The front plate of a vacuum gauge's movement holds the front pivots of two shafts and hangs the whole movement on the gauge's body. From the pointer shaft's axis, which must stand within 0.1 mm sideways of the dial's axis, the second shaft lies 24.3 mm to the right, 18° below horizontal; one pillar lies 11.2 mm out in the opposite direction, another 22.6 mm right and 1.6 mm up; and the body has 2 mm reamed holes 19 and 37 mm below, and M3 threads 23.5 and 31 mm below. The pivots are 1.16 mm nickel silver, the pillars' tenons 2.5 mm, and the dial's back lies 4.5 mm in front of the body's face, with screw heads and washers taking 2.9 mm of that; gear and link forces stay under 0.1 N; make 30,000 a year.

Placing the pointer's shaft is the main task. Two pegs, 1.95 mm across and 0.5 mm high, are half-sheared from the plate itself, so no dowels are needed. In 2 mm holes 18 mm apart, they let the shaft shift by at most 0.025 + 0.05 × 19 / 18 = 0.08 mm.

The plate is 1 mm thick. With 2.9 mm of screw head and washer it takes 3.9 mm, which leaves 0.6 mm to the dial; a 2 mm plate would foul it.

The outline runs 3.8 mm outside the outermost centres, which leaves 2.5 mm of metal round the pillars' 2.6 mm holes. A foot reaches down to the lower peg and carries both screws.

I stamp it in brass C260, in which nickel silver pivots run well. The 1.2 mm bearings are reamed in a jig that locates on the pegs, so holes and pegs agree. They give the pivots 0.04 mm of play.

CAD program (CadQuery, mm):

```python
"""Front plate. Two half-sheared pegs enter the socket, the gauge's body, and put the pinion on the dial's axis.

The origin is on the pointer shaft's axis, at the face that lies on the body, and z runs forward to the dial.
x runs to the second shaft, so the plate is drawn 18 degrees counterclockwise from how it sits in the gauge.
"""

from math import cos, hypot, radians, sin, sqrt
import cadquery as cq

CLEARANCE = {2: 2.4, 3: 3.4, 4: 4.3}  # ISO 273 holes; only M3's is used here
PEG_YS = (-19, -37)
PEG_HOLE = 2
PEG_PLAY = 0.05
PEG_H = 0.5
CASE_SCREW = 4
PLATE_SCREW = 3
SCREW_YS = {CASE_SCREW: (0, -30), PLATE_SCREW: (-23.5, -31)}
MODULE = 0.3
PINION_TEETH = 12
SECTOR_TEETH = 150
MOVEMENT_ANGLE = -18
PLATE_T = 1
PLATE_R = 3.8
BEARING_D = 1.2
TENON_D = 2.5
RIVET_PLAY = 0.1
COLLET_D = 4.6
HAIR_T = 0.05
HAIR_W = 0.8
HAIR_PITCH = 0.8
HAIR_TURNS = 7
HAIR_LEG = 10.5
WEDGE_D, WEDGE_L, WEDGE_TIGHT = 1.2, 6, 0.02


def polar(r, angle):
    return (r * cos(radians(angle)), r * sin(radians(angle)))


HAIR_RADII = [(COLLET_D + HAIR_T + k * HAIR_PITCH) / 2 for k in range(2 * HAIR_TURNS + 1)]  # half coils
WEDGE_FLAT = sqrt(WEDGE_D**2 - HAIR_W**2) / 2 - HAIR_T + WEDGE_TIGHT
ANCHOR = (WEDGE_L / 2 - HAIR_LEG, HAIR_RADII[-1] + HAIR_T / 2 + WEDGE_FLAT - WEDGE_TIGHT)  # pillar that holds the hairspring's end, with that end along x; only its distance is used
ARBOR_AT = (MODULE * (PINION_TEETH + SECTOR_TEETH) / 2, 0)
SPRING_PILLAR_AT = (-hypot(*ANCHOR), 0)
PILLAR_AT = (21, 8.5)
PLATE_SCREWS_AT, PEGS_AT = ([polar(y, 90 - MOVEMENT_ANGLE) for y in ys] for ys in (SCREW_YS[PLATE_SCREW], PEG_YS))

# The flat of the front plate, which is screwed to the socket
plate = (
    cq.Workplane("XY")
    .polyline([SPRING_PILLAR_AT, PEGS_AT[-1], ARBOR_AT, PILLAR_AT])
    .close()
    .offset2D(PLATE_R, "arc")
    .extrude(PLATE_T)
    .faces(">Z")
    .workplane(origin=(0, 0, PLATE_T))
    .pushPoints([(0, 0), ARBOR_AT])
    .hole(BEARING_D)
    .pushPoints([SPRING_PILLAR_AT, PILLAR_AT])
    .hole(TENON_D + RIVET_PLAY)
    .pushPoints(PLATE_SCREWS_AT)
    .hole(CLEARANCE[PLATE_SCREW])
    .pushPoints(PEGS_AT)
    .circle((PEG_HOLE - PEG_PLAY) / 2)
    .cutBlind(-PEG_H)
)

pegs = cq.Workplane("XY").pushPoints(PEGS_AT).circle((PEG_HOLE - PEG_PLAY) / 2).extrude(-PEG_H)

result = plate.union(pegs)
```
